- Carries a small gearmotor in the wall of a sealed box under water and seals round its shaft.
- Datum: motor's face z 0, shaft axis; z toward the water.
- Motor: 8 mm shaft, 12 mm pilot 2 high, four M4 holes on a 32 mm circle. Up to 470 g and 1.5 N m; little heat.
- Shaft seal: bought, 8 x 16 x 5.
- Motor screws: bought, M4 x 10 button head with a collar 9.2 mm across, ISO 7380-2.
- Box: a 46.3 mm bore, outer face at z 11. A step 50.8 across from z 7 to 10.5 holds an O-ring 46 x 3. Two pilot holes for 2.9 mm screws at radius 33, opposite each other, 45 degrees from a motor hole.
- A turning pinion begins at z 15. In one of the flange's two places, the pump's guard bars end over its rim at z 14.2, clear of the ears.
- Chlorinated water at 49 kPa; no leak allowed, including past the motor's screws.
- 80,000 a year.

There are three ways in for water: round the flange, along the shaft and past the four motor screws. Each gets its own seal.

The 46 mm spigot squeezes the O-ring into a 2.4 mm gap, 20% of its section. The spigot lies whole in one mould half, so no parting line crosses that surface. The shaft seal is pressed into a 15.9 mm seat. Each M4 hole has a recess 7.6 mm wide and 1.15 mm deep on the wet side, which squeezes a 1.5 mm O-ring under the screw's head by 23%.

Glass-filled PP keeps its size in water and is stiff enough: 1.5 N m over the two ears, 66 mm apart, is 23 N each. At depth, water presses the flange onto the box with about 100 N. The body is a cup with a 3.5 mm base and a 2 mm wall, so it moulds without thick places. Its rim and ears end at z 13.5, 0.7 mm below the guard bars and 1.5 mm below the pinion.

The part in CadQuery (millimetres):

```python
"""Motor flange."""

import cadquery as cq

WALL = 2.5
SMALL_CLEAR = 3.2
SPIGOT = 46
COLLAR = 11
EAR_R = 33
EAR_ANGLE = 45
MOTOR_PCD = 32
FLANGE_PLATE, FLANGE_RIM, MOTOR_PILOT, SEAL_D, SEAL_Z = 3.5, 4.4, 12, 16, 3
SCREW_HOLE = 4.2
SCREW_RECESS = (7.6, 1.15)


def flange_ears():
    plane = cq.Workplane("XY", origin=(0, 0, COLLAR))
    spigot = plane.circle(SPIGOT / 2).extrude(WALL)
    return plane.slot2D(2 * EAR_R + 8, 8, EAR_ANGLE).extrude(WALL).cut(spigot)


def flange_holes(body):
    """For the ears' screws, and for the motor's, each with an O-ring under its head, on the wet side."""
    d, depth = SCREW_RECESS
    return (
        body
        .copyWorkplane(cq.Workplane("XY", origin=(0, 0, COLLAR + WALL)))
        .polarArray(EAR_R, EAR_ANGLE, 360, 2)
        .hole(SMALL_CLEAR)
        .copyWorkplane(cq.Workplane("XY", origin=(0, 0, FLANGE_PLATE)))
        .polarArray(MOTOR_PCD / 2, 0, 360, 4)
        .cboreHole(SCREW_HOLE, d, depth)
    )


r, top, pilot, seat = SPIGOT / 2, COLLAR + WALL, MOTOR_PILOT / 2 + 0.1, SEAL_D / 2 - 0.04
flange = (
    cq.Workplane("XZ")  # the seat in the middle takes a lip seal 8 x 16 x 5
    .polyline([
        (pilot, 0), (r - 0.7, 0), (r - 0.11, 0.8), (r, COLLAR), (r + FLANGE_RIM, COLLAR),
        (r + FLANGE_RIM, top), (r - 2, top), (r - 2.15, FLANGE_PLATE), (10.6, FLANGE_PLATE),
        (10.5, 8.5), (seat + 0.44, 8.5), (seat, 8), (seat, SEAL_Z), (pilot, SEAL_Z),
    ])
    .close()
    .revolve(360, (0, 0, 0), (0, 1, 0))
    .union(flange_ears())
)

result = flange_holes(flange)
```
